Inside a solar toy the last hidden gear has to turn the output shaft at a quarter of its driver's speed, about 22 rpm. The shaft is 2.4 mm, with a seat knurled to 2.5 over 3.05 mm that ends at a 3.8 collar; the driver is a 9-tooth pinion, module 0.4, 20°, shifted by +0.45, 9.2 from the shaft, with free teeth from 0.75 to 3.55 short of the collar. Two axles 2.3 thick cross 10.6 from the shaft, one to each side. It carries 8 mN m walking and 12 stalled, dry, for fifty hours, and the factory presses on 100,000 a year.

A quarter of the speed from 9 teeth means 36, with a pitch radius of 7.2 mm. The tips reach 7.7, well clear of both axles. Acetal suits dry running against another small gear, and moulding gives teeth of module 0.4 without cutting.

Stalled, a tooth carries 12 / 7.2 = 1.7 N. On a face 1.4 wide that is about 8 MPa at its root, so the rim can stay thin.

The bore needs more length than the teeth do. A 4.4 hub fills the whole 3.05 seat and butts on the collar, which places the teeth within the pinion's free length. The bore is 2.42, so the knurl bites by 0.08, and a lead-in at the hub's end starts it straight.

The model, in FreeCAD:

```python
"""Output gear, from its toothed face at Z = 0. Z runs toward the shaft's collar, which the hub's end meets at Z = 3.05.

OUTPUT_WHEEL (that face) and OUTPUT_BOSS_END (the bearing beyond the collar) are places along the shaft from the toy's middle.
"""

import math
import FreeCAD as App
import Part
from FreeCAD import Vector

DRAFT = 1
LEAD_IN = 0.3
END_PLAY = 0.15
PRESSURE_ANGLE = 20
WHEEL = (0.4, 36, 0, 0.06, 1.2, 1.25)
OUTPUT_COLLAR_T = 1.2
KNURL_BORE = 2.42
OUTPUT_BOSS_END = 9.6
OUTPUT_WHEEL = 5.2
OUTPUT_WHEEL_T = 1.4
OUTPUT_HUB_D = 4.4


def toward(point, distance, angle):
    return point + Vector(distance * math.cos(math.radians(angle)), distance * math.sin(math.radians(angle)), 0)


def slope(degrees):
    return math.tan(math.radians(degrees))


OUTPUT_HUB_END = OUTPUT_BOSS_END - END_PLAY - OUTPUT_COLLAR_T


def half_tooth(gear, radius, inset=0):
    """Half the angle that a tooth takes up at this radius, in degrees."""
    module, teeth, shift, thinning = gear[:4]
    pitch = module * teeth / 2
    base = pitch * math.cos(math.radians(PRESSURE_ANGLE))
    thickness = module * (math.pi / 2 + 2 * shift * slope(PRESSURE_ANGLE)) - thinning - 2 * inset
    roll = math.acos(min(base / radius, 1))
    return math.degrees(thickness / (2 * pitch) + slope(PRESSURE_ANGLE) - math.radians(PRESSURE_ANGLE) - math.tan(roll) + roll)


def gear_outline(gear, inset=0, turn=0):
    """A spur gear with one tooth at the angle turn; inset shrinks it all round, for draft."""
    module, teeth, shift, _, addendum, dedendum = gear
    pitch = module * teeth / 2
    tip, root = pitch + module * (addendum + shift) - inset, pitch - module * (dedendum - shift) - inset
    foot = max(root, pitch * math.cos(math.radians(PRESSURE_ANGLE)))
    radii = (root, foot, (2 * foot + tip) / 3, tip)
    centre = Vector(0, 0, 0)
    outline = []
    for tooth in range(teeth):
        middle = turn + 360 * tooth / teeth
        up, down = ([toward(centre, r, middle + side * half_tooth(gear, r, inset)) for r in radii] for side in (-1, 1))
        if foot > root:
            outline.append(Part.LineSegment(up[0], up[1]))
        outline.append(Part.Arc(up[1], up[2], up[3]))
        outline.append(Part.LineSegment(up[3], down[3]))
        outline.append(Part.Arc(down[3], down[2], down[1]))
        if foot > root:
            outline.append(Part.LineSegment(down[1], down[0]))
        outline.append(Part.LineSegment(down[0], toward(centre, root, middle + 360 / teeth - half_tooth(gear, root, inset))))
    return Part.Face(Part.Wire([curve.toShape() for curve in outline]))


length = OUTPUT_HUB_END - OUTPUT_WHEEL
gear = gear_outline(WHEEL).extrude(Vector(0, 0, OUTPUT_WHEEL_T))
hub = Part.makeCone(OUTPUT_HUB_D / 2, OUTPUT_HUB_D / 2 - length * slope(DRAFT), length)
gear = gear.fuse(hub).removeSplitter()

# A round hole along Z with a lead-in at its mouth.
radius = KNURL_BORE / 2
gear = gear.cut(Part.makeCylinder(radius, length))
gear = gear.cut(Part.makeCone(radius, radius + LEAD_IN, LEAD_IN, Vector(0, 0, length - LEAD_IN)))

result = gear
Part.show(result)
```
